Keeps a 10 kg battery from sliding out of the back of a guide robot, yet lets a technician change it. Heights are from the base plate, depths from the rear ends of two ribs.

- Ribs: 10 mm thick, 115 mm either side of the middle, each with an M5 thread in its end at a height of 59 mm.
- Battery: 170 mm wide; its rear face stands 45 mm behind the rib ends, and its front rests against the lip of its tray.
- A foam pad, 150 by 46 by 12 mm, goes between gate and battery, and should be squeezed to 8 mm.
- The battery's grip recess starts at a height of 91 mm and must stay free.
- Two short ribs, which start 132 mm either side of the middle, reach 10 mm behind the rib ends. Other parts begin 85 mm behind the rib ends.
- When the robot is laid on its back for service, the whole battery rests on the gate: 98 N.
- 100 a year, indoors.

The battery sticks out 45 mm past the ribs, so a flat bar won't do. A hat-shaped strip reaches round it: laser cut from 2 mm DC01, folded four times and zinc plated. It needs no tool of its own.

Its inner face lies 53 mm behind the rib ends, which leaves the pad 8 mm. The legs stand 172 mm apart, 1 mm clear of the battery on each side, so they also guide it sideways. The strip is 50 mm high, which backs the 46 mm pad, and it ends at a height of 84 mm, below the grip.

With 98 N spread over the 174 mm span, and taking no help from the legs, bending is 98 × 174 / 8 = 2,130 Nmm. The section modulus is 50 × 2² / 6 = 33 mm³, so the stress is 64 MPa, under half of what this steel bears.

Two 5.5 mm holes take M5 screws from behind, and drawing them home squeezes the pad. The feet end 124 mm from the middle, 8 mm clear of the short ribs.

CAD program (OpenSCAD, mm):

```openscad
// Battery gate. Two screws from behind draw it to the long ribs; its pad presses the battery against the tray's lip.
// The origin lies at the rib ends, midway between the screws and 59 above the base plate. Z points backward and Y down.

$fn = 96;

SIDES = [-1, 1];
CLEAR_5 = 5.5;
SHEET = 2;
LONG_RIB = 260;
LONG_RIB_X = 115;
BATTERY = [170, 250, 150];
BATTERY_Y = 50;
PAD_FITTED = 8;
BATTERY_PLAY = 1;
GATE_H = 50;

GATE_REACH = BATTERY_Y + (BATTERY[1] - LONG_RIB) / 2 + PAD_FITTED;
STRAP_LEG = (BATTERY[0] + SHEET) / 2 + BATTERY_PLAY;
GATE_END = LONG_RIB_X + 9;
MARGIN = 20;

// Holes through a wall of the open part, along Z.
module pierce(d, places, depth = 16) {
    for (at = places)
        translate(at) cylinder(d = d, h = depth, center = true);
}

// The area below the sheet's outer face, with sharp bends; it runs on past the ends.
module hat() {
    leg = STRAP_LEG + SHEET / 2;
    end = GATE_END + MARGIN;
    translate([-end, -MARGIN]) square([2 * end, MARGIN + SHEET]);
    translate([-leg, -MARGIN]) square([2 * leg, MARGIN + GATE_REACH + SHEET]);
}

// The area below a face of the sheet, `depth` under the outer one, with concentric bends.
module face(depth) {
    offset(r = 2 * SHEET - depth)
        offset(r = -3 * SHEET)
            offset(delta = SHEET)
                hat();
}

// The section of the folded sheet; the inside radius is one thickness.
module bent() {
    intersection() {
        difference() {
            face(0);
            face(SHEET);
        }
        translate([-GATE_END, -SHEET])
            square([2 * GATE_END, GATE_REACH + 3 * SHEET]);
    }
}

module gate() {
    difference() {
        rotate([90, 0, 0])
            linear_extrude(GATE_H, center = true)
                bent();
        pierce(CLEAR_5, [for (u = SIDES) [u * LONG_RIB_X, 0, SHEET]]);
    }
}

gate();
```
